Each blade of a small drone's propellers swings freely on its own fastener, which the owner can undo to change a blade. There are eight per drone: 800,000 a year.

The datum is the blade's seat on the motor bell. Below it is an M1.4 x 0.3 thread in aluminium, with a 1.5 mm counterbore for the first 0.35 mm. The bell ends 1.8 mm down, and turns 0.3 mm above the motor's fixed coils. Above the seat is the blade's hub: a 2.32 mm hole through a floor 2.02 mm thick, then a 3.6 mm counterbore up to 3.5 mm. Nothing should stand out of the hub.

At 11,800 rpm a blade of about 0.7 g, centred 30 mm from the shaft, pulls sideways with some 30 N. It must still swing by hand when folded. Expect vibration and damp air.

The fastener has to be tight in the bell and loose in the blade, which is a shoulder screw's work. The 2.2 mm shoulder seats on the bell and is 2.1 mm long. That leaves the hub 0.08 mm end play and 0.12 mm in its hole.

The 30 N acts about 1 mm above the seat, and so 1.35 mm above the first thread that grips, under the counterbore. Even if the tight shoulder carried none of it, the thread's 1.03 mm core would see 32 x 30 x 1.35 / (π x 1.03³) = about 380 MPa. Boron steel 23MnB4, hardened to 34 HRC, takes that, and it heads well while soft.

At 800,000 a year the screw is cold headed with its socket, the thread is rolled, and black finish keeps off damp. The thread ends 1.8 mm down, flush with the bell and clear of the coils. The head, 3.3 x 1.1 mm, ends 0.3 mm below the hub's rim, and takes a 1.3 mm hexagon key.

Tightening alone wouldn't surely keep vibration from undoing so short a screw, and a lost screw lets its blade fly off. So after blackening, the thread gets a dry nylon locking patch, 0.8 mm long, from 0.5 to 1.3 mm below the seat. All of it grips in the bell's thread, and the last 0.5 mm, the point and the first full turn, stays free to start. The owner can still undo the screw with the key. The patch grips less after each use, so a screw that runs in without drag on the key must be replaced.

The model, in OpenSCAD:

```openscad
// Blade screw. A shoulder screw: the shoulder seats on the bell, and the blade swings freely on it.

$fn = 96;
eps = 0.01;

M14_D = 1.4;
SHOULDER_D = 2.2;
SHOULDER_L = 2.1;
BLADE_THREAD_L = 1.8;
BLADE_HEAD = [3.3, 1.1];
THREAD_CHAMFER = 0.2;
HEAD_FILLET = 0.3;
KEY = 1.3;
KEY_DEPTH = 1.0;

d = BLADE_HEAD[0];
high = BLADE_HEAD[1];
top = SHOULDER_L + high;

module blank() {
    rotate_extrude()
        polygon(concat(
            [
                [0, -BLADE_THREAD_L],
                [M14_D / 2 - THREAD_CHAMFER, -BLADE_THREAD_L],
                [M14_D / 2, THREAD_CHAMFER - BLADE_THREAD_L],
                [M14_D / 2, 0],
                [SHOULDER_D / 2, 0],
                [SHOULDER_D / 2, SHOULDER_L],
                [d / 2, SHOULDER_L]
            ],
            [for (i = [0 : 24])
                [d / 2 - HEAD_FILLET + HEAD_FILLET * cos(i * 90 / 24),
                 top - HEAD_FILLET + HEAD_FILLET * sin(i * 90 / 24)]],
            [[0, top]]
        ));
}

// The thread's dry nylon locking patch, from 0.5 to 1.3 mm below the seat, is not drawn
difference() {
    blank();
    // for a 1.3 mm hexagon key
    translate([0, 0, top - KEY_DEPTH])
        cylinder(h = KEY_DEPTH + eps, r = KEY / 2 / cos(30), $fn = 6);
}
```
